- Lets a slot sensor count a robot wheel's rotation.
- Datum: the tip of the gearbox's inner shaft end, which turns with the wheel.
- Shaft: 5.4 mm with flats 3.7 mm apart; the gearbox side is 9.0 mm from the tip, a bearing boss 8.4 mm.
- Sensor: 14 mm wide overall, 5 mm gap, straddling the disc from below.
- Resolution: 12 mm of travel or finer on a 65 mm wheel.
- Above: a deck 11.6 mm over the shaft axis, with an opening 20 mm across that runs from 2.6 mm beyond the tip to 5.4 mm toward the gearbox. Its middle, 8 mm across and centred over the shaft, runs on to 5.8 mm beyond the tip and 8.6 mm toward the gearbox.
- Pushed on by hand; 90 rpm, no load.
- 40,000 a year, indoors.

The wheel rolls 204 mm a turn, so 18 slots would just pass 12 mm; I take 20, for 10.2 mm. They are 1.3 mm wide and sit at 9.2 mm radius in a disc of 24 mm. The rim rises 0.4 mm into the deck's opening. When the hub meets the shaft, the disc's outer face is 4.5 mm beyond the tip; there the rim, 6.1 mm across at the deck's underside, passes along the opening's 8 mm middle.

Black ABS, moulded with slots and hub in one, needs no second operation. The disc is 1.8 mm thick, which leaves 1.6 mm on each side in the sensor's gap.

A 0.6 mm lip stops on the shaft's tip, so the position needs no setting. The sensor's body then ends 1.7 mm short of the gearbox. The hub points toward the gearbox and is 4.5 mm long. The flats carry the rotation, and two crush ribs, 0.1 mm tight on the diameter, grip the round sides and hold the disc in place.

The part in CadQuery (millimetres):

```python
"""Encoder disc. Its outer face lies on z = 0, the shaft's tip on z = 0.6, and the gearbox toward +z."""

import math

import cadquery as cq

FLATS_PLAY, RIB_ROOM, CRUSH, CRUSH_RIB_W, SOCKET_LEAD_IN = 0.04, 0.2, 0.1, 0.8, 0.5  # the first three on the diameter
SHAFT_D = 5.4
SHAFT_FLATS = 3.7
DISC_D, DISC_T, DISC_HUB_D, DISC_HUB_L, DISC_LIP = 24, 1.8, 9, 4.5, 0.6
DISC_SLOTS, DISC_SLOT_R, DISC_SLOT_L, DISC_SLOT_W = 20, 9.2, 3.4, 1.3


def flatted(workplane, diameter, flats):
    """A circle with two flats that face y."""
    r, y = diameter / 2, flats / 2
    x = math.sqrt(r**2 - y**2)
    return (
        workplane.moveTo(x, -y)
        .threePointArc((r, 0), (x, y))
        .lineTo(-x, y)
        .threePointArc((-r, 0), (-x, -y))
        .close()
    )


def shaft_socket(depth):
    """The room for the TT shaft, 5.4 with flats 3.7 apart, from its floor up to a mouth with a lead-in."""
    ribs = cq.Workplane("XY").rect(2 * SHAFT_D, CRUSH_RIB_W).extrude(depth)
    core = flatted(cq.Workplane("XY"), SHAFT_D - CRUSH, SHAFT_FLATS + FLATS_PLAY).extrude(depth)
    socket = (
        flatted(cq.Workplane("XY"), SHAFT_D + RIB_ROOM, SHAFT_FLATS + FLATS_PLAY)
        .extrude(depth)
        .cut(ribs)
        .union(core)
    )

    flare = 2 * SOCKET_LEAD_IN
    lead_in = flatted(
        cq.Workplane("XY", origin=(0, 0, depth - SOCKET_LEAD_IN)), SHAFT_D - CRUSH, SHAFT_FLATS - CRUSH
    ).workplane(offset=SOCKET_LEAD_IN)
    lead_in = flatted(lead_in, SHAFT_D - CRUSH + flare, SHAFT_FLATS - CRUSH + flare).loft(ruled=True)
    return socket.union(lead_in)


hub = (
    cq.Workplane("XZ")
    .polyline([(0, 0), (DISC_HUB_D / 2, 0), (DISC_HUB_D / 2 - 0.2, DISC_HUB_L), (0, DISC_HUB_L)])
    .close()
    .revolve(360, (0, 0, 0), (0, 1, 0))
)

# leaves a lip that stops on the shaft's tip
lip_opening = flatted(cq.Workplane("XY"), SHAFT_D - 1.4, SHAFT_FLATS - 0.4).extrude(DISC_LIP)

disc = (
    cq.Workplane("XY")
    .circle(DISC_D / 2)
    .polarArray(DISC_SLOT_R, 0, 360, DISC_SLOTS)
    .rect(DISC_SLOT_L, DISC_SLOT_W)
    .extrude(DISC_T)
    .union(hub)
    .cut(shaft_socket(DISC_HUB_L - DISC_LIP).translate((0, 0, DISC_LIP)))
    .cut(lip_opening)
)

result = disc
```
